Please design the turning part of a small air valve, worked by people with weak hands. It must seal 105 kPa, stay where it is set, and show at a glance whether it is open.

z = 0 is the height of the air passage, 1.9 mm wide. The PP body has a tapered bore, 7.0 mm at z = 0 and wider upward by 1 degree a side, from z = -4.5 to 6.5. Above z = 3 it is relieved by 0.2 mm a side. Two notches in the body's top rim, each 130 degrees wide and 1.6 mm deep, are there for stops at 0 and 90 degrees. Seen from above, they run anticlockwise from 70 and from 250 degrees, counted from the passage. The body is 11 mm across.

A box begins 6 mm behind the axis, and its lid is at z = 7.5. The same valves stand at 15 mm pitch beside it, and each must still be able to shut. Nothing may rise above z = 16. Yearly quantity 150,000.

Plug and lever are one acetal moulding, which slides well on PP. The cone is 0.1 mm tight in the bore and turns in silicone grease; that seals, and its friction holds the setting.

The lever is 28 mm long, in line with the passage when open. Its wings start at z = 9.5, 2 mm clear of the lid, and end at 14. At 15 mm pitch a wing meets the next lever at about 63 degrees. A 1.9 mm hole in a 7 mm plug is covered well before that, at about 32. Two lugs, 40 degrees wide, run in the notches and stop the plug at 0 and 90.

Hollows of about 4.2 mm from above and below leave a 4 mm floor round the passage and walls of some 1.4 mm, so the cone doesn't sink as it cools. The wings are slotted from below for the same reason. Once the plug is in, its hollow tail is flared hot to 8.4 mm under the body, and it can't be pulled out.

The model, in OpenSCAD:

```openscad
// Valve plug.

$fn = 96;

PLAY = 0.2;
VALVE_D = 11;
VALVE_TOP = 6.5;
VALVE_BOTTOM = -4.5;
HUB_D = 10;
LEVER_L = 28;
WING_W = 3.6;
WING_Z = 9.5;
LEVER_TOP = 14;
HOLLOW_D = 5;
MOUTH_R = 1;
WING_CORE = [7.4, 1.2, 3];  // a slot under each wing
PLUG_D = 7;
PLUG_TIGHT = 0.1;
VALVE_DRAFT = 1;
SEAL_H = 6;
VALVE_RELIEF = 0.2;
PORT_D = 1.9;
PLUG_CORE_D = 4.2;
PLUG_FLOOR = 2;
FLARE_D = 8.4;
FLARE_T = 0.8;
FLARE_Z = VALVE_BOTTOM - 0.1;  // the plug's hollow tail is flared hot under the body
LUG_H = 1.6;
LUG_ANGLE = 40;
LEVER_R = 0.6;  // the lever's upper edge
ROOT_R = 2;  // between hub and wings
eps = 0.01;

function seat_radius(z) = PLUG_D / 2 + z * tan(VALVE_DRAFT);

// (z, distance) of a rounding below the lever's top, from a wall that leans by an angle;
// wall is the wall's distance at the height of the rounding's centre
function top_rounding(wall, lean, r, steps = 16) = [
    for (i = [0:steps])
        let (a = lean + (90 - lean) * i / steps)
        [LEVER_TOP - r + r * sin(a), wall + r / cos(lean) - r * cos(a)]
];

// (z, inset) of the lever's drafted and rounded side
lever_side = [
    [WING_Z, 0],
    each top_rounding((LEVER_TOP - LEVER_R - WING_Z) * tan(VALVE_DRAFT), VALVE_DRAFT, LEVER_R)
];
lever_inset = lever_side[len(lever_side) - 1][1];

// A solid of revolution about Z from (z, radius), closed on the axis at both ends.
module turned(profile) {
    rotate_extrude()
        polygon([
            [0, profile[0][0]],
            for (p = profile) [p[1], p[0]],
            [0, profile[len(profile) - 1][0]]
        ]);
}

// Two opposite stretches of the valve's rim, from the hub's underside down; they begin at the open plug's lugs.
module rim_sectors(angle, inner, outer, depth) {
    for (start = [90, 270])
        rotate([0, 0, start - LUG_ANGLE / 2])
            rotate_extrude(angle = angle)
                translate([inner, VALVE_TOP - depth])
                    square([outer - inner, depth + eps]);
}

module stem() {
    tail = seat_radius(VALVE_BOTTOM) - VALVE_RELIEF / 2;
    top = seat_radius(VALVE_TOP) + PLUG_TIGHT / 2;
    turned([
        [FLARE_Z - FLARE_T, FLARE_D / 2],
        [FLARE_Z, FLARE_D / 2],
        [FLARE_Z, tail],
        [-SEAL_H / 2 - 0.6, tail + 0.02],
        [-SEAL_H / 2, seat_radius(-SEAL_H / 2) + PLUG_TIGHT / 2],
        [VALVE_TOP, top],
        [VALVE_TOP + eps, top]
    ]);
}

// The hollows above and below the passage.
module plug_hollows() {
    core = PLUG_CORE_D / 2;
    end = FLARE_Z - FLARE_T;
    slope = 0.1 / (LEVER_TOP - VALVE_TOP - 1);
    mouth = top_rounding(-HOLLOW_D / 2 + MOUTH_R * slope, atan(slope), MOUTH_R);
    // the mouth widens upwards from the hollow's wall
    mouth_shift = HOLLOW_D - 2 * MOUTH_R * slope;
    turned([
        [PLUG_FLOOR, core],
        [VALVE_TOP, core + 0.1],
        [VALVE_TOP + 1, HOLLOW_D / 2 - 0.1],
        for (p = mouth) [p[0], p[1] + mouth_shift],
        [LEVER_TOP + eps, mouth[len(mouth) - 1][1] + mouth_shift]
    ]);
    turned([
        [end - eps, core + 0.03],
        [end, core + 0.03],
        [-PLUG_FLOOR, core - 0.05]
    ]);
}

module lever() {
    root_y = WING_W / 2 + ROOT_R;
    root_x = sqrt(pow(HUB_D / 2 + ROOT_R, 2) - pow(root_y, 2));

    // hub
    turned([for (p = lever_side) [p[0], HUB_D / 2 - p[1]]]);

    // wings
    hull()
        for (side = [-1, 1])
            translate([side * (LEVER_L - WING_W) / 2, 0, 0])
                turned([for (p = lever_side) [p[0], WING_W / 2 - p[1]]]);

    // rounded roots of the wings
    for (turn = [0, 180])
        rotate([0, 0, turn])
            difference() {
                translate([0, 0, WING_Z])
                    linear_extrude(LEVER_TOP - WING_Z)
                        polygon([[0, 0], [root_x, -root_y], [root_x, root_y]]);
                for (side = [-1, 1])
                    translate([root_x, side * root_y, 0])
                        turned([
                            [WING_Z - eps, ROOT_R],
                            for (p = lever_side) [p[0], ROOT_R + p[1]],
                            [LEVER_TOP + eps, ROOT_R + lever_inset]
                        ]);
            }
}

module wing_cores() {
    for (side = [-1, 1])
        translate([side * (HUB_D + WING_CORE[0] + 2 * PLAY) / 2, 0, WING_Z - eps])
            hull()
                for (end = [-1, 1])
                    translate([end * (WING_CORE[0] - WING_CORE[1]) / 2, 0, 0])
                        cylinder(
                            h = WING_CORE[2] + eps,
                            r1 = WING_CORE[1] / 2,
                            r2 = WING_CORE[1] / 2 - WING_CORE[2] * tan(VALVE_DRAFT)
                        );
}

difference() {
    union() {
        difference() {
            lever();
            wing_cores();
        }
        translate([0, 0, VALVE_TOP])
            cylinder(
                h = WING_Z - VALVE_TOP + eps,
                r1 = HUB_D / 2 - 0.05 - (WING_Z - VALVE_TOP) * tan(VALVE_DRAFT),
                r2 = HUB_D / 2 - 0.05
            );
        stem();
        rim_sectors(LUG_ANGLE, PLUG_D / 2 - 0.3, HUB_D / 2 - 0.15, LUG_H - PLAY);
    }
    plug_hollows();
    rotate([0, 90, 0])
        cylinder(h = VALVE_D, d = PORT_D, center = true);
}
```
